This lid closes a 36 kV capacitor can and carries its porcelain bushing. The can is stainless, 150 × 343 mm outside, with walls 1.5 mm thick and corners of 4.5 mm outside radius. The lid lies on the walls' upper edge and must seal oil-tight.

From the lid's middle, along the length:

- At -90 mm: the bushing's stainless collar, foot 72 mm, bore 36 mm, on top. A rod at 36 kV passes through in a 19 mm paper sleeve.
- At +90 mm: a stainless terminal stud, base 30 mm, with a 14 mm tail reaching inside.

The can is filled with oil once the bushing is on, then shut without heat by an M10 × 1 plug, 14 mm across. The bushing's sheds are 112 mm across.

A short circuit pushes the conductor above with 600 N, 620 mm over the lid, until a pin catches its top. Oil pressure reaches an estimated 0.3 bar. Outdoor cabinet; 120 a year.

The bushing's sideways load decides the thickness. The walls are 1.5 mm; at 4 mm the lid is (4/1.5)³ = 19 times as stiff in bending. Oil pressure alone asks little: 0.75 × 0.03 × 150² / 4² = 32 MPa, even with the edges free to turn. The short-circuit load is still to be tested.

I use 304 stainless, like the can, collar and stud to which it is welded. It is a flat plate with the can's own outline, cut by laser and painted after welding, with the contact faces masked.

The bushing's hole is 36 mm, level with the collar's bore, and leaves 8.5 mm of oil round the paper sleeve. The stud's hole is 14.5 mm.

The filler is tapped M10 × 1, which gives four turns in 4 mm. It lies 12 mm off the centreline at -20 mm, so 71 mm from the bushing's axis. The plug then passes the sheds from above by 8 mm. Porcelain can fire 3% large: the sheds then reach 57.7 mm from their axis, which still leaves 6 mm. At -28 mm the plug would pass sheds of nominal size by only 0.15 mm, and foul the large ones by 1.5 mm. I ask the designer of the pressboard liner under the lid to put the plug's 14 mm hole at the same place, 12 mm off the centreline at -20 mm.

CAD program (CadQuery, mm):

```python
"""Can lid. The filler is tapped, so that the can is shut without heat once it is full of oil."""

import cadquery as cq

CAN_W = 150
CAN_D = 343
CAN_R = 3
CAN_T = 1.5  # thin enough to follow the oil from -40 to 60 C with no void and no set
LID_T = 4  # for the conductor's push on the bushing at a short circuit, still to be tested
POLE = 90  # bushing and can stud, each way from the lid's middle
FILLER_AT = (12, -20)  # the plug passes the bushing's sheds from above, even if they fire 3% large
FILLER_D = 10
COLLAR_BORE = 36
CAN_STUD_TAIL = 14


def can_plate(t):
    return (
        cq.Workplane("XY")
        .rect(CAN_W, CAN_D)
        .extrude(t)
        .edges("|Z")
        .fillet(CAN_R + CAN_T)
    )


def can_lid_blank():
    return (
        can_plate(LID_T)
        .faces(">Z")
        .workplane(origin=(0, 0, LID_T))
        .pushPoints([(0, -POLE)])
        .hole(COLLAR_BORE)
        .pushPoints([(0, POLE)])
        .hole(CAN_STUD_TAIL + 0.5)
    )


result = (
    can_lid_blank()
    .faces(">Z")
    .workplane(origin=(0, 0, LID_T))
    .pushPoints([FILLER_AT])
    .hole(FILLER_D)
)
```
